At the nose of a 25,000 rpm milling spindle, a cover holds the front bearings' outer rings in their seat and keeps chips out. Depths count from the seat's front face.

- Seat: steel, bore 55 mm; six M4 threads on a 35 mm radius at 60, 90, 120, 240, 270 and 300°.
- The outer ring to be clamped is 55 mm outside and about 46 mm inside. Its face lies 4.0 to 4.6 mm deep, measured on each spindle, and must be held without play.
- A locknut 48 mm in diameter turns inside the cover.
- Air outlets in the seat begin 43.8 mm from the axis and must stay open.
- A spanner works 6 mm in front of the seat.
- Axial load 500 N outward; chips fly at the front.
- 300 a year.

Two things decide this part: an axial fit that differs on each spindle, and a narrow gap round the locknut. I turn it from C45, which can be ground to a hundredth, and blacken it.

The spigot is 54.9 mm in diameter, 0.1 mm under the seat's bore. It is left long, then ground to the measured depth plus 0.02 mm, so the screws nip the rings. With the ring 4.0 mm deep, it stands 4.02 mm out.

The bore is 49 mm, leaving 0.5 mm all round the locknut to throw chips off. The rim is 87 mm, just inside the air outlets, and 5.5 mm thick, clear of the spanner. Six countersunk M4 screws leave the front flush; at 500 N each carries 83 N. They all lie in a 60 mm wide pad of full thickness. Beyond it the rim is milled from behind to a 2.5 mm lip.

CAD program (CadQuery, mm):

```python
"""Front cover. z = 0 is its outer face and z runs into the spindle; the seat's front face lies at z = COVER_T."""

from math import cos, radians, sin
import cadquery as cq

WIDTH = 114
NOSE_L = 19.5
COVER_T = 5.5
COVER_D, COVER_FACE_D, COVER_BEVEL = 87, 80, 1.5
COVER_PAD_W, COVER_PAD_R, COVER_LIP_T = 60, 6, 2.5
FRONT_OD = 55
FRONT_NUT_D = 48
NIP = 0.02  # by which the cover's spigot, ground to suit the measured stack, clamps the outer rings
SCREWS = {2.5: (2.05, 2.9, 4.5, 2), 3: (2.5, 3.4, 5.5, 2.5), 4: (3.3, 4.5, 7, 3), 5: (4.2, 5.5, 8.5, 4), 6: (5, 6.6, 10, 5), 8: (6.8, 9, 13, 6)}
SUNK = 2.24  # ISO 10642 head over thread diameter
SEAL_Z = 29


def polar(radius, *angles):
    return [(radius * cos(radians(a)), radius * sin(radians(a))) for a in angles]


COVER_SCREWS = polar(35, 60, 90, 120, 240, 270, 300)


def section(*points):
    """Half section of a round piece through (diameter, height) points."""
    return cq.Workplane("XZ").polyline([(d / 2, z) for d, z in points]).close()


COVER_L = SEAL_Z - NOSE_L + NIP
COVER_RIM = [(COVER_FACE_D, 0), (COVER_D, COVER_BEVEL)]
COVER_SPIGOT = [(COVER_D, COVER_T), (FRONT_OD - 0.1, COVER_T), (FRONT_OD - 0.1, COVER_L - 0.5), (FRONT_OD - 1, COVER_L)]
COVER_BORE = [(FRONT_NUT_D + 1, COVER_L), (FRONT_NUT_D + 1, 0)]


def cover_pad():
    """The cover's thick part, above the lip."""
    plane = cq.Workplane("XY", origin=(0, 0, COVER_LIP_T))
    return (
        plane.circle(COVER_D / 2)
        .extrude(COVER_T)
        .intersect(plane.rect(COVER_PAD_W, WIDTH).extrude(COVER_T))
        .edges("|Z")
        .fillet(COVER_PAD_R)
    )


cover = section(*COVER_RIM, *COVER_SPIGOT, *COVER_BORE).revolve(360, (0, 0), (0, 1))

# Beyond the pad, toward +x and -x, the rim is a thin lip
cover = cover.cut(
    cq.Workplane("XY", origin=(0, 0, COVER_LIP_T))
    .rect(WIDTH, WIDTH)
    .extrude(COVER_T)
    .cut(cover_pad())
)

cover = (
    cover.faces("<Z")
    .workplane(origin=(0, 0, 0))
    .pushPoints(COVER_SCREWS)
    .cskHole(SCREWS[4][1], 4 * SUNK, 90)
)

result = cover
```
